- Closes the suction valve of a jack's hand pump, carries the valve's spring and limits the ball's lift to 1.5 mm.
- Datum: the faced mouth of the valve's bore, spot-faced to 15 mm. The bore is 9 mm wide, tapped M10 × 1 for 10 mm.
- The 8 mm ball rests on a 6.4 mm seat, 32.5 mm deep.
- Spring: 6 mm outside, 5.1 inside, 7.5 long when fitted, standing on the ball.
- The pump's well opens into the bore from 8.2 to 26.8 mm deep; oil has to flow from the ball to it.
- A 10 × 14 × 1 copper washer seals the mouth.
- Pump pressure reaches 335 bar behind the plug.
- 1,500 a year; removed for cleaning.

Everything this plug does lies on one axis, so it is turned from C45 bar in one piece and zinc-plated.

From the tip inwards, a 4.5 mm pin enters the spring and ends 24.6 mm deep. The seated ball's top is at 26.1, which leaves the 1.5 mm of lift. The spring rests on a shoulder 19.5 mm deep, where it is 7.5 mm long. The shank behind the shoulder is 6.5 mm thick and leaves a ring 1.25 mm wide, through which oil reaches the well.

The M10 thread ends 8 mm deep, just short of the well's edge. 335 bar pushes it outwards with 33.5 MPa × 78.5 mm² = 2.6 kN. A relief under the head lets the thread run out, so the head sits flat on its washer. The head is 14.3 mm wide, to cover the washer inside the spot-face, and has a 5 mm hexagon socket, because an outside hexagon of that width would be 16.5 mm over its corners and foul the spot-face.

The model, in CadQuery:

```python
"""Suction plug."""

from math import radians, sqrt, tan
import cadquery as cq

POINT = tan(radians(31))  # height of a drill's point over its radius
BALL, SEAT_D, CHECK_M, CHECK_LIFT = 8, 6.4, 10, 1.5
SUCTION_DEPTH = 32.5
COPPER_T = 1
PLUG_HEAD_D = 14.287
PLUG_HEAD_L = 5
PLUG_THREAD = 9
KEY = 5
KEY_L = 3.5
CHECK_SPRING = dict(wire=0.45, outer=6, active_coils=7, free_length=8.5, fitted_length=7.5)  # opens at 0.1 bar
ON_SEAT = sqrt(BALL**2 - SEAT_D**2) / 2  # from a seat to its ball's centre
ON_SPRING = sqrt(BALL**2 - (CHECK_SPRING["outer"] - 2 * CHECK_SPRING["wire"]) ** 2) / 2


def end(d, z, chamfer, way=1):
    """The two corners of a chamfered end at z; way is 1 at a piece's top and -1 at its foot."""
    return [(d, z - way * chamfer), (d - 2 * chamfer, z)][::way]


PLUG_RELIEF_D, PLUG_RELIEF_L = CHECK_M - 1.5, 1.5


def plug_outline(depth):
    """A check valve's plug, z = 0 under its head: a thread, a shoulder for the spring and a pin that stops the ball."""
    centre = -COPPER_T - depth + ON_SEAT
    shoulder = centre + ON_SPRING + CHECK_SPRING["fitted_length"]
    return [*end(4.5, centre + BALL / 2 + CHECK_LIFT, 0.3, -1), (4.5, shoulder), (6.5, shoulder), (6.5, -PLUG_THREAD), *end(CHECK_M, -PLUG_THREAD, 0.7, -1),
            (CHECK_M, -PLUG_RELIEF_L), (PLUG_RELIEF_D, -PLUG_RELIEF_L), (PLUG_RELIEF_D, 0),
            (PLUG_HEAD_D, 0), *end(PLUG_HEAD_D, PLUG_HEAD_L, 0.6)]


def turned(outline):
    points = [(0, outline[0][1]), *[(d / 2, z) for d, z in outline], (0, outline[-1][1])]
    return cq.Workplane("XZ").polyline(points).close().revolve(360, (0, 0, 0), (0, 1, 0))


def key_hole(top):
    """The drilled hole under a key's socket, with its point."""
    foot = top - KEY_L - 0.5
    return turned([(KEY, top + 1), (KEY, foot), (0.01, foot - KEY / 2 * POINT)])


def key_socket(top):
    return (
        cq.Workplane("XY", origin=(0, 0, top))
        .polygon(6, KEY, circumscribed=True)
        .extrude(-KEY_L)
        .rotate((0, 0, 0), (0, 0, 1), 30)
    )


depth = SUCTION_DEPTH

result = (
    turned(plug_outline(depth))
    .cut(key_hole(PLUG_HEAD_L))
    .cut(key_socket(PLUG_HEAD_L))
)
```
